Two props hold up the rear of an incubator's chamber, whose floor reaches 155 °C at its heater while the steel base below stays near room temperature, and they should leak hardly any heat. With the base's upper face as z 0, the chamber's flat underside lies at z 189; each prop stands at x ±210 from the cabinet's middle, over a 4.5 mm hole for a 4.2 mm sheet screw from below, and passes a notch 27 mm wide in the heater and insulation. Loaded, the chamber is about 80 kg (four shelves of 12 kg, water, liner and insulation), half of it at the rear, so a prop that bears alone takes 80 x 9.81/2 = 390 N; 1,600 are needed a year.

Heat rather than load picks the material. A square bar of pultruded GRP, at about 0.7 W/mK along its fibres, passes 0.7 x 0.000625/0.189 x 130 = 0.3 W. Steel of the same size, at about 50 W/mK, would pass 21 W and warm the base. The resin must be an epoxy grade rated for 155 °C, because common polyester softens near 100 °C and the upper end touches the hot floor.

The bar is 25 mm square, which leaves 1 mm on each side in the notch. It is sawn to 189 mm, the full height between base and chamber. Its glass fibres run along the bar, in line with the load. Even at the drilled end, 390 N on 616 mm² is only 0.6 MPa, and at under eight times its width in height the prop is too stout to buckle.

A 3.4 mm pilot hole, 12 mm deep, in the middle of the lower end takes the sheet screw. The upper end stays plain, because the chamber only rests on it.

CAD program (CadQuery, mm):

```python
"""Liner support."""

import cadquery as cq

FLOOR = 18
MID = 515
T = 1.5
DECK = FLOOR + T
ROOM_H = 610
ROOF = ROOM_H / 2
PROP = 25
PROP_H = MID - ROOF - T - DECK
PROP_PILOT = (3.4, 12)

result = (
    cq.Workplane("XY")
    .box(PROP, PROP, PROP_H, centered=(True, True, False))
    .faces("<Z")
    .workplane()
    .hole(PROP_PILOT[0], PROP_PILOT[1])
)
```
